We need 200,000 of these gears a year, two for each toy robot. The gear drives a shaft, but must let go when a child blocks the mechanism. Heights are from the driving face of the hub that it sits on.

The hub is acetal and greased. It has a 4.5 mm body, an 8.7 mm flange just below the face, and six radial ridges on the face. The ridges are 0.8 mm high with 45 degree flanks and reach out to 4.2 mm radius. A spring of 6 mm outside diameter presses the gear down; it gives its 6 N at 4.2 mm length, under a collar at 5.9 mm.

A pinion of 10 teeth drives the gear: module 0.5, 20 degrees, shifted +0.3, at 10.75 mm centres. Its teeth run from -1.4 to 2.2 mm. The ratio is 3.3 to 1. Another wheel turns below -1.4 mm.

It slips at about 40 N mm and runs at about 285 rpm.

A ratio of 3.3 on ten teeth makes 33 teeth, shifted inward by 0.3 to keep the centre distance. The gear is moulded in PA6, which slides well on the acetal hub.

The spring's length fixes the web: 5.9 less 4.2 leaves 1.7 mm. Teeth that narrow would waste the pinion's width, so the rim runs on down to -0.8 mm, round the hub's flange. A 9.9 mm recess clears the flange by 0.6 mm all round. The teeth are now 2.5 mm wide and still stay 0.6 mm off the wheel below.

Six grooves with sloping flanks fit the ridges with 0.04 mm of play. When the clutch slips, the gear climbs 0.8 mm, and 2.2 mm of its teeth stay in mesh. The bore is 4.65 mm, so it slides freely on the hub.

At slip a tooth carries 40 / 8.25 = 4.8 N. The inward shift and the backlash leave the tooth 0.79 mm thick at its root, and a load at its tip acts 1.04 mm above that, which makes a form factor of 4.9. Over the 2.2 mm still in mesh, that is 4.8 × 4.9 / (2.2 × 0.5) = 21 MPa, about half of the 40 MPa at which moist PA6 yields.

The part in FreeCAD (millimetres):

```python
"""Clutch wheel."""

import math

import FreeCAD as App
import Part
from FreeCAD import Vector

MODULE = 0.5
WHEEL = 33
SHIFT = 0.3
BACKLASH = 0.1
PRESSURE = math.radians(20)
WHEEL_W = 2
DOG_R = 4.2
DOG_H = 0.8
CLUTCH_WEB = 1.7
CLUTCH_BODY = 4.5


def polar(r, angle):
    return Vector(r * math.cos(math.radians(angle)), r * math.sin(math.radians(angle)), 0)


def involute(r, count, shift, module):
    """Half the angle that a tooth takes at radius r."""
    pitch, inv = module * count / 2, lambda a: math.tan(a) - a
    return (module * (math.pi / 2 + 2 * shift * math.tan(PRESSURE)) - BACKLASH / 2) / (2 * pitch) + inv(PRESSURE) - inv(math.acos(min(1, pitch * math.cos(PRESSURE) / r)))


def teeth(count, module=MODULE, shift=-SHIFT):
    """The face of a spur gear, a tooth on +X. Wheels are shifted inward."""
    pitch = module * count / 2
    root, tip = pitch - module * (1.25 - shift), pitch + module * (1 + shift)
    start, edges = max(pitch * math.cos(PRESSURE), root + 0.1), []

    def at(r, s, k):
        return polar(r, 360 / count * k + s * math.degrees(involute(max(r, start), count, shift, module)))

    for k in range(count):
        edges += [
            Part.LineSegment(at(root, -1, k), at(start, -1, k)).toShape(),
            Part.Arc(at(start, -1, k), at((start + tip) / 2, -1, k), at(tip, -1, k)).toShape(),
            Part.LineSegment(at(tip, -1, k), at(tip, 1, k)).toShape(),
            Part.Arc(at(tip, 1, k), at((start + tip) / 2, 1, k), at(start, 1, k)).toShape(),
            Part.LineSegment(at(start, 1, k), at(root, 1, k)).toShape(),
            Part.LineSegment(at(root, 1, k), at(root, -1, k + 1)).toShape(),
        ]
    return Part.Face(Part.Wire(edges))


def dogs(play=0.0):
    """Six ridges with sloping flanks, on which the clutch slips."""
    x0, x1 = CLUTCH_BODY / 2 - 0.3, DOG_R + play
    foot, crest, top = DOG_H + 0.3 + play, 0.3 + play, DOG_H + play
    profile = Part.makePolygon([
        Vector(x0, foot, 0),
        Vector(x0, crest, top),
        Vector(x0, -crest, top),
        Vector(x0, -foot, 0),
        Vector(x0, foot, 0),
    ])
    ridge = Part.Face(profile).extrude(Vector(x1 - x0, 0, 0))
    return [ridge.rotated(Vector(0, 0, 0), Vector(0, 0, 1), 60 * k) for k in range(6)]


wheel = teeth(WHEEL).translated(Vector(0, 0, -0.8)).extrude(Vector(0, 0, CLUTCH_WEB + 0.8))
wheel = wheel.cut(Part.makeCylinder((2 * DOG_R + 1.5) / 2, 0.8, Vector(0, 0, -0.8)))
for dog in dogs(0.04):
    wheel = wheel.cut(dog)
wheel = wheel.cut(Part.makeCylinder((CLUTCH_BODY + 0.15) / 2, WHEEL_W))

result = wheel.removeSplitter()
Part.show(result)
```
